An HPLC autosampler draws samples through a needle and then pumps water, methanol or acetonitrile through it at up to 340 bar; the holder, 800 a year, connects the 1.6 mm needle below to the sample loop above, both by 10-32 coned fittings for 1/16 inch tube, and adds as little volume as it can. It slides in an aluminium arm whose underside is z 0, with a bore of 11 mm up to z 22 and of 8.03 mm from there to the top at z 26. A spring of 10.6 mm outside and 8.2 mm inside, 20 mm long as fitted, presses the holder down from z 22 with 22 to 34 N; above the arm a 4 mm nut stops it, a ring magnet 13 x 8.1 x 3 mm follows and a second 4 mm nut locks this, while the needle's nut, which stands 8 mm out, must stay above z -12.5.

The holder is a high-pressure union and a sliding pin in one. It is turned from stainless steel 316, which stands the solvents.

Both ends have a 10-32 coned port, so each tube butts against the end of its pilot. A 0.5 mm passage of 19.3 mm joins them and holds only 0.196 x 19.3 = 3.8 µL.

A 10.94 mm collar guides the lower end and carries the spring at z 2. The 7.99 mm shank guides the upper end and passes through the spring. From z 26 it has an M8 x 1 thread for nuts and magnet; with the port inside, about 1 mm of wall remains at the thread's root. A 1.5 mm relief below the thread lets the first nut seat on the arm.

The collar stands 3 mm below the arm, with flats 9 mm across, so a spanner can hold it while the fittings are tightened. The needle's nut then ends at z -11, 1.5 mm inside its limit.

The part in OpenSCAD (millimetres):

```openscad
// Needle holder.

$fn = 96;

ARM_H = 26;
SPRING_Z = 2;
PASSAGE = 0.5;
PORT = [[2.415, 0], [2.415, -5], [2, -5], [2, -6.3], [1.5, -6.6], [0.825, -8.45], [0.825, -10.5], [PASSAGE / 2, -10.85]];  // 10-32 coned port
HOLDER = [[5.47, -3], [5.47, SPRING_Z], [3.995, SPRING_Z], [3.995, 37.4], [3.4, 38]];  // a union without dead volume, guided at collar and shank
RELIEF = 1.5;
HOLDER_RELIEF = [6.6, ARM_H - RELIEF];
HOLDER_FLATS = [9, 3];
eps = 0.01;

end = HOLDER[0][1];
top = HOLDER[len(HOLDER) - 1][1];

// Half profiles, with the axis at x = 0

module body_profile() {
    polygon(concat([[PASSAGE / 2, end]], HOLDER, [[PASSAGE / 2, top]]));
}

module relief_profile(d, z) {
    translate([d / 2, z]) square([1.5, RELIEF]);
}

module port_profile(depth) {
    polygon(concat(
        [[0, eps], [PORT[0][0], eps]],
        PORT,
        [[PASSAGE / 2, -depth], [0, -depth]]
    ));
}

module spanner_flats(z, across, length) {
    for (side = [0, 1])
        mirror([side, 0, 0])
            translate([across / 2, -10, z - eps])
                cube([10, 20, length + eps]);
}

module holder() {
    difference() {
        rotate_extrude()
            difference() {
                body_profile();
                relief_profile(HOLDER_RELIEF[0], HOLDER_RELIEF[1]);
                translate([0, top]) port_profile(12);
                translate([0, end]) mirror([0, 1]) port_profile(12);
            }
        spanner_flats(end, HOLDER_FLATS[0], HOLDER_FLATS[1]);
    }
}

holder();
```
